Please design the case of a direct-drive motor that indexes a rotating placement head. Heights are from the housing's top face, on the motor's axis.

Below, the housing offers a 36 H7 bore, 5 mm deep, and four M3 threads on a 29.5 mm radius at 45° to the main axes. A stationary air disc with a 29.9 mm neck and a spring washer enters from below, up to -1 mm, with a 22.9 mm collar inside the washer up to -0.3 mm, and must not turn. A 15 x 28 x 7 bearing sits at 1.5 to 8.5 mm. The stator is 44 mm across, from 18 to 48 mm; its windings are 40.6 mm across and project 4 mm at each end. An end shield with the upper bearing seats at 63.2 mm, centred in the case, with six M1.6 screws on a 24 mm radius. A clamp grips the outside at 44 to 48.5 mm. 

Peak torque is 1.8 N m, bearing preload 80 N and the rotor's air gap 0.5 mm. We need 800 a year.

Both bearings and the stator must share one axis, or the 0.5 mm air gap becomes uneven. The case is therefore turned from 6061, with the lower bearing seat and the long upper bore cut in one chucking. It is anodised black.

The upper bore is 44.05 mm, which leaves a thin film for bonding the stator and also centres the end shield. At 1.8 N m the bond carries 82 N over 4,100 mm², about 0.02 MPa. A ledge at 18 mm sets the stator's height, and the 41.2 mm bore below it clears the windings.

The outside is 52 mm across. This leaves a 4 mm wall, with 1.2 mm of metal on each side of the M1.6 threads. A spigot 5.5 mm long locates the case in the housing. Its 30 mm bore takes the disc's neck, and a reamed 2 mm hole through its wall takes a pin that stops the disc. The 3.5 mm flange is milled down to 56 mm across between four ears for the screws.

The part in OpenSCAD (millimetres):

```openscad
// Motor case.

$fn = 96;
round_fn = 192; // for the large radii
eps = 0.3;

m3_clear = 3.4;
m1_6 = 1.6;
m1_6_pitch = 0.35;
run_out = 3; // pitches drilled below a blind thread
point = 0.5 / tan(59); // a drill's point, in diameters

spigot_d = 36; // the housing's H7 bore; the spigot is turned 0.02 smaller
motor_screw_r = 29.5;
motor_screw_angles = [45, 135, 225, 315];
motor_r = 26;
case_l = 63.2;
case_flange_r = 28;
case_flange_t = 3.5;
ear_d = 7.6;
ear_fillet = 3.2;
case_seam = 10;
stator_d = 44;
stator_z = 18;
lower_bearing_d = 28; // 6902
lower_bearing_z = 1.5;
disc_pilot_d = 30;
spigot_l = 5.5;
disc_pin_d = 2; // keeps the distributor disc from turning
disc_pin_angle = 120;
disc_pin_z = -3.5;
stator_seat = stator_d / 2 + 0.025;

// (r, z) or (r, z, chamfer)
case_profile = [
    [disc_pilot_d / 2, -spigot_l, 0.4],
    [spigot_d / 2 - 0.01, -spigot_l, 0.5],
    [spigot_d / 2 - 0.01, 0],
    [33.4, 0],
    [33.4, case_flange_t],
    [motor_r + 0.3, case_flange_t],
    [motor_r + 0.3, case_seam - 0.3],
    [motor_r, case_seam],
    [motor_r, case_l, 0.3],
    [stator_seat, case_l, 0.4],
    [stator_seat, stator_z],
    [20.6, stator_z],
    [20.6, 8.5],
    [lower_bearing_d / 2, 8.5, 0.5],
    [lower_bearing_d / 2, lower_bearing_z],
    [12, lower_bearing_z],
    [12, -1],
    [disc_pilot_d / 2, -1]
];

shield_angles = [0:60:300];
shield_screw_r = 24;
shield_thread_l = 4.4;

function xy(p) = [p[0], p[1]];
function toward(a, b, c) = a + (b - a) * c / norm(b - a);

// The points of a turned profile, in which (r, z, c) is a corner broken by c.
function chamfered(profile) =
    let (n = len(profile))
    [for (i = [0:n - 1])
        let (here = profile[i],
             before = xy(profile[(i + n - 1) % n]),
             after = xy(profile[(i + 1) % n]))
        each len(here) == 2
            ? [here]
            : [toward(xy(here), before, here[2]), toward(xy(here), after, here[2])]];

module case_flange() {
    offset(r = -ear_fillet)
        offset(delta = ear_fillet)
            union() {
                circle(case_flange_r, $fn = round_fn);
                for (a = motor_screw_angles)
                    rotate(a) translate([motor_screw_r, 0]) circle(d = ear_d);
            }
}

// A blind tapped hole, down from z = 0. It ends in the drill's point.
module tapped_hole(d, pitch, depth) {
    core = d - pitch;
    deep = depth + run_out * pitch;
    rotate_extrude()
        polygon([
            [0, eps],
            [0, -deep - point * core],
            [core / 2, -deep],
            [core / 2, -depth],
            [d / 2, -depth],
            [d / 2, eps]
        ]);
}

difference() {
    intersection() {
        rotate_extrude($fn = round_fn) polygon(chamfered(case_profile));
        translate([0, 0, -10]) linear_extrude(case_l + 20) case_flange();
    }

    // flange
    for (a = motor_screw_angles)
        rotate(a)
            translate([motor_screw_r, 0, -eps])
                cylinder(d = m3_clear, h = case_flange_t + 2 * eps);

    // shield screws
    for (a = shield_angles)
        rotate(a)
            translate([shield_screw_r, 0, case_l])
                tapped_hole(m1_6, m1_6_pitch, shield_thread_l);

    // disc pin
    rotate(disc_pin_angle)
        translate([disc_pilot_d / 2 - 0.1, 0, disc_pin_z])
            rotate([0, 90, 0])
                cylinder(d = disc_pin_d, h = (spigot_d - disc_pilot_d) / 2 + 0.1 + eps);
}
```
